A swing link on a crawler's track needs a light push toward the wall, so that its sprocket follows the surface. Design the spring that gives it.

1. Datum: the link's pivot axis, with the link level and its free end 83 mm away.
2. The link's upper edge is straight, 21 mm above the pivot, to about 70 mm along. The link swings 15° each way.
3. The spring is held on an M6 screw 47 mm above the pivot and 26.5 mm behind it, away from the free end. The screw clamps 12 mm of width between a washer of 12 mm diameter and a cap of 16 mm.
4. The link lies 1.5 to 13.5 mm outside the frame; sprocket teeth turn from 19 mm outward.
5. At full upward swing it presses with 10 to 30 N.
6. Wet, dirty holds. Twenty a year.

One curved strip does the job without a second pivot. It is 42CrMo4, 12 mm wide and 1 mm thick, cut and formed soft, then hardened. Zinc flake keeps the wet off.

The strip leaves the screw at a 36° slope and bows down on a radius of about 142 mm until it lies flat on the link, some 88 mm from the screw. When the link rises 15°, the contact rises about 17 mm. The strip is free from the washer's rim on, over 82 mm, so its rate is 3EI/L³ = 1.15 N/mm and it presses with 20 N. A strip of 1.2 mm would have 2.0 N/mm and press with 34 N, 4 N over the limit. Bending at the root is 20 × 82 / 2 = 820 MPa, which soft steel would not stand; hence the hardening.

The eye wraps 270° round the screw with a 6.2 mm bore. Clamped on its edges, it needs no second fixing, and turning it a degree before tightening adds a light push at level. The other end curls up through 170°, so that no sharp edge scrapes the aluminium link as it slides.

CAD program (build123d, mm):

```python
"""Leaf spring. Its eye is clamped edgewise by the cap; the curled tip presses the link toward the wall.

The origin is the eye's centre, 47 mm above the link's pivot and 26.5 mm behind it; x runs toward the link's free end, y up, and z = 0 is the middle of the width.
"""

import math
from build123d import *

chain_pitch = 12.7
tab_height = 8.9
magnet_t = 9
end_teeth, road_teeth = 16, 12
tip_d = {end_teeth: 69.5, road_teeth: 53.5}
pitch_d = {z: chain_pitch / math.sin(math.pi / z) for z in tip_d}
road_z = pitch_d[road_teeth] / 2 + tab_height + magnet_t
deck_top = road_z + 110
link_waist = 42
leaf_z = deck_top - 63
leaf_w = 12
leaf_t = 1
leaf_slope = 36
leaf_flat = 2
leaf_eye_r = 3.1
leaf_eye = 270
leaf_tip_r, leaf_tip = 2.4, 170


def polar(r, degrees):
    return Vector(r * math.cos(math.radians(degrees)), r * math.sin(math.radians(degrees)))


def leaf_shape():
    """Middle radius of the leaf's bow, and where the bow ends on the link, from the eye's centre."""
    start = polar(leaf_eye_r + leaf_t / 2, 90 - leaf_slope) + polar(leaf_flat, -leaf_slope)
    level = road_z + link_waist / 2 + leaf_t / 2 - leaf_z
    r = (start.Y - level) / (1 - math.cos(math.radians(leaf_slope)))
    return r, Vector(start.X + r * math.sin(math.radians(leaf_slope)), level)


r, foot = leaf_shape()
with BuildPart() as leaf:
    with BuildSketch():
        with BuildLine():
            bow = JernArc(foot, (-1, 0), r, -leaf_slope)
            neck = Line(bow @ 1, bow @ 1 + (bow % 1) * leaf_flat)
            JernArc(neck @ 1, neck % 1, leaf_eye_r + leaf_t / 2, leaf_eye)
            sole = Line(foot, foot + Vector(leaf_flat, 0))
            JernArc(sole @ 1, (1, 0), leaf_tip_r + leaf_t / 2, leaf_tip)
        trace(line_width=leaf_t)
    extrude(amount=leaf_w / 2, both=True)

result = leaf.part
```
